One short shaft links a drone motor's bell to its bearings and centres the propeller. Drive torque does not pass through it.

Heights from the propeller's face:
- Propeller: 8 mm spigot, to run true with the bearings within 0.02 mm.
- Bell: bore 12, hub top at 9. Four M3 x 8 screws come up on a 21 mm circle, heads seated at 4.
- Bearings: bore 15, inner rings 19.2 outside, from 13.5 to 20.5 and 24.2 to 31.2, with a spacer between. A 0.2 mm shim lies under the lower ring. The rings must slide on.
- Fixed housing: from 13.5 upward, outside the inner rings.
- Cap: rests on the upper ring, with a pilot reaching down to 30.2 and a 3 mm centre hole. Three M2.5 countersunk screws on a 10 mm circle reach down to 25.2.

Thrust is 150 N, pulling toward the propeller. Damp, with some spray. 3,000 a year.

Running true matters most, so journal and bell pilot are ground in one holding, on an arbor in the 8 mm propeller bore. Small reliefs, 1 mm wide and 0.2 deep, let the wheel reach both shoulders.

The journal is 14.99 mm, a close slide for the rings. A 17.4 mm collar ends at 13.3 to carry the shim and stays inside the inner ring's edge. The journal stops at 29.8, 0.4 mm short of the cap's pilot, so the cap's screws clamp the bearings and not the shaft's end.

A 27 x 3 mm flange rests on the bell's hub. It has four M3 threads, and the screws end flush with its top. Thrust loads each by 38 N. The flange stays 1.5 mm below the housing.

Stainless 303 resists damp and cuts and taps well. A 7.5 mm bore up to 18 saves weight, leaving solid metal for the M2.5 threads; a 3 mm hole runs on through the end.

The part in CadQuery (millimetres):

```python
"""Shaft."""

import math
import cadquery as cq

EDGE = 0.3  # broken edges and lead-ins
BEARING_W = 7
LOWER_BEARING_Z = 13.5
UPPER_BEARING_Z = 24.2
BELL_HUB_H = 9
PILOT_D = 12
M3 = 3
SHAFT_CIRCLE_R = 10.5
CAP_HOLE = 3
CAP_Z = UPPER_BEARING_Z + BEARING_W
CAP_PILOT_H = 1
CAP_CIRCLE_R, FIRST_CAP_SCREW = 5, 16
M25 = 2.5
M25_CORE = 2.05
JOURNAL_D = 14.99
SHAFT_PILOT_D, SHAFT_BOTTOM = PILOT_D - 0.03, 0.5
FLANGE_D, FLANGE_T = 27, 3
COLLAR_D = 17.4
RELIEF_W, RELIEF_DEPTH = 1, 0.2  # for the grinding wheel, at both shoulders
SHAFT_TOP = CAP_Z - CAP_PILOT_H - 0.4  # short of the cap, so that the screws clamp the inner rings
SHAFT_BORE, SHAFT_BORE_TOP = 7.5, 18
PROP_PILOT_D, PROP_PILOT_TOP = 8, 8.5  # 8 H7, for the spigot that centres the propeller
CAP_THREAD, CAP_DRILL = 6, 8
SHIM_T = 0.2
COLLAR_TOP = LOWER_BEARING_Z - SHIM_T  # the shim lies between it and the lower bearing's inner ring


def section(*points):
    """Half the section of a round piece, as (radius, height) corners."""
    return cq.Workplane("XZ").polyline(points).close()


pilot, journal, flange, collar = SHAFT_PILOT_D / 2, JOURNAL_D / 2, FLANGE_D / 2, COLLAR_D / 2
flange_top = BELL_HUB_H + FLANGE_T
cone_top = SHAFT_BORE_TOP + (SHAFT_BORE - CAP_HOLE) / 2 / math.tan(math.radians(70))
shaft = section(
    (SHAFT_BORE / 2, PROP_PILOT_TOP), (PROP_PILOT_D / 2, PROP_PILOT_TOP), (PROP_PILOT_D / 2, SHAFT_BOTTOM + EDGE),
    (PROP_PILOT_D / 2 + EDGE, SHAFT_BOTTOM), (pilot - EDGE, SHAFT_BOTTOM), (pilot, SHAFT_BOTTOM + EDGE),
    (pilot, BELL_HUB_H - RELIEF_W), (pilot - RELIEF_DEPTH, BELL_HUB_H - RELIEF_W), (pilot - RELIEF_DEPTH, BELL_HUB_H),
    (flange, BELL_HUB_H), (flange, flange_top), (collar, flange_top), (collar, COLLAR_TOP),
    (journal - RELIEF_DEPTH, COLLAR_TOP), (journal - RELIEF_DEPTH, COLLAR_TOP + RELIEF_W), (journal, COLLAR_TOP + RELIEF_W),
    (journal, SHAFT_TOP - EDGE), (journal - EDGE, SHAFT_TOP), (CAP_HOLE / 2, SHAFT_TOP),
    (CAP_HOLE / 2, cone_top), (SHAFT_BORE / 2, SHAFT_BORE_TOP),
).revolve(360, (0, 0, 0), (0, 1, 0))
shaft = (
    shaft.copyWorkplane(cq.Workplane("XY", origin=(0, 0, flange_top)))
    .polarArray(SHAFT_CIRCLE_R, 45, 360, 4)
    .hole(M3, FLANGE_T)
)
shaft = (
    shaft.copyWorkplane(cq.Workplane("XY", origin=(0, 0, SHAFT_TOP)))
    .polarArray(CAP_CIRCLE_R, FIRST_CAP_SCREW, 360, 3)
    .hole(M25, CAP_THREAD)
    .polarArray(CAP_CIRCLE_R, FIRST_CAP_SCREW, 360, 3)
    .hole(M25_CORE, CAP_DRILL)
)

result = shaft
```
